- Grip of a dental syringe, held like a pen; it also covers the hose joints and leads two tubes out at the rear.
- Datum: the joint face with the head; distances run rearward.
- Head: M15 x 1 male boss, 8 mm long, undercut over the first 1.5 mm. The rim at the joint is 18.2 mm across and should run on flush.
- Two hose barbs reach 18.5 mm back. Their axes lie 4.04 mm off centre, their flanges are 5.5 mm across, and the tubes swell to about 4.5 mm on them.
- Supply tubes: two, 4 mm outside, soft.
- At most 100 mm long and 25 g.
- Hand loads only; wiped with disinfectant many times a day.
- 5,000 a year.

Mass picks the material. The sleeve holds about 7.7 cm³ of metal, which is 21 g in aluminium and 61 g in stainless, so it is 6061-T6, turned from thick tube and anodised.

It is 86 mm long. An 11 mm bore passes two 4 mm tubes side by side, but not the barbs: their flanges reach 4.04 + 2.75 = 6.8 mm from the axis. The front 28 mm is therefore opened to 14 mm, which also gives the tubes some length to draw together.

The thread runs 10 mm deep, two pitches more than the boss, so the rim seats before the thread ends. Outside, the sleeve steps from 13.5 mm at the tail to 15 and then about 18 mm, with a shallow waist of 17.3 mm near the head. The wall is thinnest there, 1.15 mm over the thread.

The model, in OpenSCAD:

```openscad
// Handle. z = 0 is the tail end; z rises to the joint face with the head at z = 86.

$fn = 96;
eps = 0.01;

DRILL_CONE = tan(31);  // rise of a 118 degree point over its radius
BREAK = 0.2;
SEAM_D = 18.2;
BOSS_D = 15;
BOSS_PITCH = 1;
BOSS_LENGTH = 8;
HANDLE_LENGTH = 86;
HANDLE_END_D = 13.5;
GRIP_D = 15;
SHOULDER_D = 17.6;
SHOULDER_Z = 47;
HANDLE_BORE = 11;
HANDLE_ROOM_DEPTH = BOSS_LENGTH + 20;
HANDLE_THREAD = BOSS_LENGTH + 2 * BOSS_PITCH;
// [diameter, z, corner radius if any]
HANDLE_TAIL = [[HANDLE_END_D, 0, 0.5], [GRIP_D, 19], [GRIP_D, 42], [SHOULDER_D, SHOULDER_Z]];
HANDLE_TOP = [[18, 72], [17.3, 77], [SEAM_D, HANDLE_LENGTH, BREAK]];
HANDLE_ROOM_D = BOSS_D - BOSS_PITCH;

room_end = HANDLE_LENGTH - HANDLE_ROOM_DEPTH;

function unit(v) = v / norm(v);

// Arc of radius r in place of the convex corner b, on the way from a to c.
function rounded(a, b, c, r, steps = 16) =
    let (
        u = unit(a - b),
        v = unit(c - b),
        half = acos(u * v) / 2,
        centre = b + unit(u + v) * r / sin(half),
        start = atan2(-u[1], -u[0]) - 90,
        sweep = 180 - 2 * half
    )
    [for (i = [0 : steps])
        let (t = start + sweep * i / steps)
        centre + r * [cos(t), sin(t)]];

// The face to revolve about z, closed along the axis.
module half_section(outline) {
    last = len(outline) - 1;
    points = concat([[0, outline[0][1]]], outline, [[0, outline[last][1]]]);
    corners = [for (p = points) [p[0] / 2, p[1]]];
    polygon([
        for (i = [0 : len(points) - 1])
            each len(points[i]) == 3
                ? rounded(corners[i - 1], corners[i], corners[i + 1], points[i][2])
                : [corners[i]]
    ]);
}

// A hole from z = mouth down to z = end, with the drill's point beyond it.
module drilled(d, mouth, end) {
    point = end - d / 2 * DRILL_CONE;
    rotate_extrude()
        polygon([[0, mouth + eps], [0, point], [d / 2, end], [d / 2, mouth + eps]]);
}

module handle() {
    difference() {
        rotate_extrude()
            half_section(concat(HANDLE_TAIL, HANDLE_TOP));

        // bore, chamfered at the tail end
        translate([0, 0, -eps])
            cylinder(d = HANDLE_BORE, h = HANDLE_LENGTH);
        translate([0, 0, -eps])
            cylinder(
                r1 = HANDLE_BORE / 2 + 2 * BREAK + eps,
                r2 = HANDLE_BORE / 2,
                h = 2 * BREAK + eps
            );

        drilled(HANDLE_ROOM_D, HANDLE_LENGTH, room_end);

        // thread for the boss of the head
        translate([0, 0, HANDLE_LENGTH - HANDLE_THREAD])
            cylinder(d = BOSS_D, h = HANDLE_THREAD + 2 * eps);
    }
}

handle();
```
